The fixed core of a drone's direct-drive motor: it carries the bearings and centres the winding. Heights are from the arm's axis, on the motor's axis.
- Stands on a flat lid at z = 49, held by four M4 screws at (±20, ±20) that also pass through the winding's spokes.
- Winding: bore 36.04 mm, spokes resting at z = 53.
- Shaft: 12 mm, in two 6001 bearings (28 mm outside, 8 mm wide) that start at z = 52 and z = 66, with a spacer between. The shaft's 15 mm head reaches down to z = 50.
- The spinning bell's underside is at z = 80. Its nose, up to 18 mm across, reaches down round the shaft to the upper bearing's inner ring at z = 74.
- Three leads rise beside it through a 15 mm hole at x = 28, in a grommet whose flange, 17 mm across and 1 mm thick, lies on the lid.
- Air must pass upward round the base into the winding.
- Thrust 212 N upward, torque 7.6 N·m, 4,700 rpm.
- 6,000 a year.

Bearings and winding must share one axis, or the motor's air gap becomes uneven. So I cast flange and tower together in A380, then turn the tower's outside, the bearing bore and the flange face in one chucking.

The tower is 36 mm outside and 28 mm inside, a 4 mm wall, and ends at z = 77.5, which is 2.5 mm below the bell. The bearings stand on a shoulder at z = 52, and a 22 mm opening under it clears the shaft's head.

Thrust pulls the bearings up against a circlip at z = 74. Its groove is 0.7 mm deep: 212 N over π × 28 × 0.7 mm² is about 3.5 MPa, so a ring is enough.

The flange is 4 mm thick and 70 mm across, trimmed to 52 mm wide to let air past. A notch clears the leads and their grommet.

The model, in CadQuery:

```python
"""Motor base. A flange, notched for the phase leads, and the tower that carries the bearings inside and centres the stator."""

from math import radians, tan
import cadquery as cq

DRAFT = 1
POD_TOP = 46
COVER_T = 3
POD_BOLT = 20
PHASE_HOLE_X = 28
PHASE_HOLE_D = 15
BASE_Z = POD_TOP + COVER_T
BASE_D, BASE_W, BASE_T, TOWER_D, TOWER_TOP = 70, 52, 4, 36, 77.5  # air enters the motor all round this flange
BEARING_D = 28
BEARING_W = 8
BEARINGS_Z = (52, 66)
CIRCLIP_GROOVE_D, CIRCLIP_T = 29.4, 1.2  # DIN 472
STATOR_Z = BASE_Z + BASE_T

r, tower, bore, top = BASE_D / 2, TOWER_D / 2, BEARING_D / 2, STATOR_Z
flange = [(11, BEARINGS_Z[0]), (10.8, BASE_Z), (r, BASE_Z), (r - 0.2, top)]
base = (
    cq.Workplane("XZ")
    .polyline([*flange, (tower, top), (tower, TOWER_TOP - 0.5), (tower - 0.5, TOWER_TOP), (bore + 0.5, TOWER_TOP), (bore, TOWER_TOP - 0.5), (bore, BEARINGS_Z[0])])
    .close()
    .revolve(360, (0, 0, 0), (0, 1, 0))
)

circlip_groove = (
    cq.Workplane("XY", origin=(0, 0, BEARINGS_Z[1] + BEARING_W))
    .circle(CIRCLIP_GROOVE_D / 2)
    .extrude(CIRCLIP_T + 0.1)
)
base_holes = (
    cq.Workplane("XY", origin=(0, 0, BASE_Z - 3))
    .rarray(2 * POD_BOLT, 2 * POD_BOLT, 2, 2)
    .circle(4.5 / 2)
    .extrude(BASE_T + 6)
)
sides = (
    cq.Workplane("XY", origin=(0, 0, BASE_Z))
    .rect(2 * BASE_D, BASE_W)
    .extrude(TOWER_TOP - BASE_Z, taper=DRAFT)
)
base = base.cut(circlip_groove).cut(base_holes).intersect(sides)

# The notch widens upward, with the same corner radius all the way.
notch = PHASE_HOLE_D / 2 + 1.2
notch_x0 = PHASE_HOLE_X - notch
notch_h = top + 1 - BASE_Z
widening = 2 * notch_h * tan(radians(3))
lower = cq.Sketch().rect(BASE_D - notch_x0, 2 * notch).vertices().fillet(8)
upper = cq.Sketch().rect(BASE_D - notch_x0 + widening, 2 * notch + widening).vertices().fillet(8)
phase_notch = (
    cq.Workplane("XY", origin=((notch_x0 + BASE_D) / 2, 0, BASE_Z))
    .placeSketch(lower, upper.moved(cq.Location(cq.Vector(0, 0, notch_h))))
    .loft(ruled=True)
)

result = base.cut(phase_notch)
```
